A robot's forearm rolls ±170° on a hollow reducer, and its cables run through the middle. Inside the reducer a steel shaft spins at up to 2500 rpm; this part keeps the cables off it.

Datum: the reducer's mounting face on the forearm, positive towards the elbow. The spinning shaft has a Ø19 bore and ends at +56. In the forearm there is a recess Ø36.4, 2 mm deep, then a Ø22 hole 9.5 mm long into the open inside. The reducer's face will cover the recess. A 3 mm dowel stands 1.8 mm up from the recess floor, 14.5 mm below the axis.

Past that hole the harness must also be tied down, so that it twists only on the elbow side. Its leads pack to 11.2 mm and sit in a slit rubber sleeve, 16 mm outside and 12 mm long, which is put round them inside the forearm and slid towards the elbow into its place. The tie is 4.8 mm wide and pulled to 110 N. 400 a year.

The tube lies between greased leads and a fast steel shaft, so I want a smooth plastic that insulates and can be turned to a thin wall: acetal.

The tube is Ø18 outside and 16 inside, with 0.5 mm of air to the shaft all round. It ends at +58, just past the spinning end.

A Ø36, 2 mm flange fills the recess, and the reducer's face shuts it in. The nose behind it is 0.08 mm over the Ø22 hole and is pressed through. A hole in the flange takes the dowel, so the twisting harness can't turn the tube.

Beyond the forearm's wall the nose runs on for 7.5 mm, milled away to a half-round cradle that is open at the top. The rubber sleeve is slid 5 mm into the round bore and the rest of it lies in the cradle, where a 5 mm wide groove outside keeps the tie in place. The wall under the tie is still 1.7 mm.

CAD program (build123d, mm):

```python
"""J4 cable tube. z = 0 is the floor of the forearm's recess, at -2 from the brief's datum; +z runs towards the elbow and +x points down."""

from collections import namedtuple
from build123d import *

LEAD_IN = 0.5
PITCH = {3: 0.5, 4: 0.7, 5: 0.8, 6: 1, 12: 1}
DOWEL_D = 3
ACETAL_GRIP = 0.08
J1_TUBE, J4_TUBE = (27, 24, 46, 73, 30), (18, 16, 36, 60, 22)  # outside, inside, flange, length, nose
TUBE_FLANGE, TUBE_NOSE, TUBE_CRADLE, CRADLE_LIP, TUBE_PIN_R = 2, 17, 7.5, (1, 0.8), {"J1": 19, "J4": 14.5}  # lip: long, high
GRIP_BAND = (4.8, 1.2)
Cut = namedtuple("Cut", "kind name up points d start end")  # a machined feature, entered from the side up, between two coordinates along that axis


def spot(up, point, level):
    """A point of a machined side, in the piece's coordinates."""
    u, v = point
    return Vector({"X": (level, u, v), "Y": (u, level, v), "Z": (u, v, level)}[up[1]])


def outward(up):
    return spot(up, (0, 0), 1 if up[0] == "+" else -1)


def machine(cuts):
    """Takes the seats, bores and holes out of the piece being built."""
    tools = []
    for cut in cuts:
        depth, r, inward = abs(cut.end - cut.start), cut.d / 2, -outward(cut.up)
        for point in cut.points:
            mouth = spot(cut.up, point, cut.start)
            plane = Plane(mouth, z_dir=inward)
            tools.append(Solid.make_cylinder(r, depth, plane))
            if cut.kind == "seat":
                tools.append(Solid.make_cone(r + LEAD_IN, r, LEAD_IN, plane))
            if cut.kind == "pin":
                tools.append(Solid.make_cylinder(r - 0.1, depth + 0.6, plane))
            if cut.kind == "tap":
                tools.append(Solid.make_cylinder(r - PITCH[cut.d] / 2, depth + 2 * PITCH[cut.d], plane))
    add(tools, mode=Mode.SUBTRACT)


def outline(corners):
    """A polygon of (x, y) or (x, y, corner radius)."""
    with BuildSketch() as sketch:
        with BuildLine():
            Polyline(*[c[:2] for c in corners], close=True)
        make_face()
        for corner in corners:
            if len(corner) > 2 and corner[2]:
                fillet(sketch.vertices().sort_by_distance((*corner[:2], 0))[0], corner[2])
    face = sketch.face()
    return face if face.normal_at().Z > 0 else -face


def oblong(x0, x1, y0, y1, r=0):
    return outline([(x0, y0, r), (x1, y0, r), (x1, y1, r), (x0, y1, r)])


def side(up, level):
    """The sketch plane across an axis: (y, z) across X, (x, z) across Y, (x, y) across Z."""
    return {"X": Plane.YZ.offset(level), "Y": Plane.XZ.offset(-level), "Z": Plane.XY.offset(level)}[up]


def prism(face, axis, start, end, draft=0, edge=0):
    """The outline drawn from start to end along an axis, narrowing by its draft, with its far edge rounded."""
    way = spot("+" + axis, (0, 0), 1 if end > start else -1)
    placed = side(axis, start) * face
    with BuildPart() as part:
        extrude(placed if placed.normal_at().dot(way) > 0 else -placed, abs(end - start), taper=draft)
        if edge:
            fillet(part.faces().sort_by(Axis((0, 0, 0), way))[-1].edges(), edge)
    return part.solid()


def turned(profile, axis=Axis.Z):
    """A profile of (radius, place along the axis), revolved."""
    plane = Plane.XZ if axis.direction.Z else Plane(axis.position, x_dir=(0, 0, 1), z_dir=(0, 1, 0))
    with BuildPart() as part:
        revolve(plane * outline(profile), axis)
    return part.solid()


def tube(inside, outside, z0, z1):
    return turned([(inside / 2, z0), (outside / 2, z0), (outside / 2, z1), (inside / 2, z1)])


def stepped(steps, z0, inside=False, edge=LEAD_IN):
    """One side of a turned profile from (across, up to z) steps, each outside corner chamfered."""
    points, way = [], 1 if inside else -1
    for k, (d, z1) in enumerate(steps):
        r = d / 2
        for z, along, neighbour in ((z0, 1, k - 1), (z1, -1, k + 1)):
            drop = way * (steps[neighbour][0] / 2 - r) if 0 <= neighbour < len(steps) else 9
            c = min(edge, abs(drop) / 2, (z1 - z0) / 3)
            if abs(drop) < 0.05:
                points.append((r, z + along * 0.25))
            elif drop > 0 and r:
                points += [(r + way * c, z), (r, z + along * c)][::along]
            else:
                points.append((r, z))
        z0 = z1
    return points


Turning = namedtuple("Turning", "outside inside")  # both profiles run toward +z


def turning(z0, outside, inside=None, edge=LEAD_IN):
    return Turning(stepped(outside, z0, edge=edge), stepped(inside or [(0, outside[-1][1])], z0, True, edge))


def spun(shape):
    return turned(shape.outside + shape.inside[::-1])


TUBES = {"J1": J1_TUBE, "J4": J4_TUBE}
CABLE_TUBE = {joint: turning(-TUBE_NOSE, [(nose - 2 * LEAD_IN, TUBE_CRADLE - TUBE_NOSE), (nose + ACETAL_GRIP, 0), (flange, TUBE_FLANGE), (outside, length)], [(inside, length)], 0.25)
              for joint, (outside, inside, flange, length, nose) in TUBES.items()}
CRADLE_GROOVE = (CRADLE_LIP[0] - TUBE_NOSE, CRADLE_LIP[0] - TUBE_NOSE + GRIP_BAND[0] + 0.2)


def cradle_d(joint):
    """Across the tie's groove."""
    return TUBES[joint][4] - 2 * (LEAD_IN + CRADLE_LIP[1])


def tube_cuts(joint):
    return [Cut("drill", "dowel", "-Z", [(TUBE_PIN_R[joint], 0)], DOWEL_D + 0.2, 0, TUBE_FLANGE + 0.5)]


joint = "J4"

nose = TUBES[joint][4]
with BuildPart() as part:
    add(spun(CABLE_TUBE[joint]))
    add(tube(cradle_d(joint), nose + 1, *CRADLE_GROOVE), mode=Mode.SUBTRACT)
    add(prism(oblong(-nose, 0, -nose, nose), "Z", -TUBE_NOSE, TUBE_CRADLE - TUBE_NOSE), mode=Mode.SUBTRACT)
    machine(tube_cuts(joint))

result = part.part
```
